Sound leaves our kiosk through four round ports above the screen. Each needs a neat white edge that holds its black mesh and seals to the loudspeaker behind.

Depths are from the outer face of the shell, which is 3 mm painted ABS with a 31.3 mm hole. That face is flat up to 8.7 mm above the hole's centre; from there it curves forward on a radius of 35 mm. The mesh is a steel disc, 25 mm across and 0.8 mm thick, and should lie flush with your front. A foam ring, 37 mm outside, 25 mm inside and 4 mm thick, sits on the loudspeaker's face at a depth of 8 mm. It seals well when squeezed by a quarter to a third. The next port is 46 mm away.

Fingers will poke at it, and it must not push out or in. No screws may show. The yearly need is 160.

At 160 a year a small round part does not need a mould. It is turned from white ABS rod, which needs no paint and bonds to the ABS shell.

The nose is 31 mm across, for the 31.3 mm hole, and stands 0.3 mm proud of the flat with a 0.3 mm chamfer. At the top, where the shell curves forward, it lies up to 0.4 mm below the edge of the hole. Behind the shell a flange 37 mm across and 2 mm thick is bonded on. It stops the rim from coming out forward and gives the foam a face of its own size.

With 0.15 mm of bond, the flange ends at a depth of 5.15 mm. The foam is squeezed from 4 to 2.85 mm, or 29 %. Under the curve at the top the bond grows to 1.45 mm, so it takes a gap-filling methacrylate, laid all the way round.

The mesh drops into a seat 25.3 mm across and 0.8 mm deep. The 23 mm bore leaves a ledge 1.15 mm wide behind it, so a finger cannot push the mesh in. Methacrylate in the 0.15 mm gap round the mesh keeps it from coming out.

The model, in CadQuery:

```python
"""Port rim. z = 0 is the front of the flange, at a depth of 3.15 mm; z points out of the shell, against the depths."""

import cadquery as cq

WALL = 3  # formed ABS
GLUE = 0.15
PORT_D = 25
PORT_RIM_D = 31
PORT_FLANGE_D, PORT_FLANGE_T, PORT_BORE, PORT_PROUD, MESH_T = 37, 2, 23, 0.3, 0.8
MESH_SEAT, PORT_FRONT = PORT_D + 2 * GLUE, GLUE + WALL + PORT_PROUD

rim = (
    cq.Workplane("XY")
    .circle(PORT_RIM_D / 2)
    .extrude(PORT_FRONT)
    .faces(">Z")
    .edges()
    .chamfer(PORT_PROUD)
    .faces("<Z")
    .workplane()
    .circle(PORT_FLANGE_D / 2)
    .extrude(PORT_FLANGE_T)
    .faces(">Z")
    .workplane()
    .cboreHole(PORT_BORE, MESH_SEAT, MESH_T)
)

result = rim
```
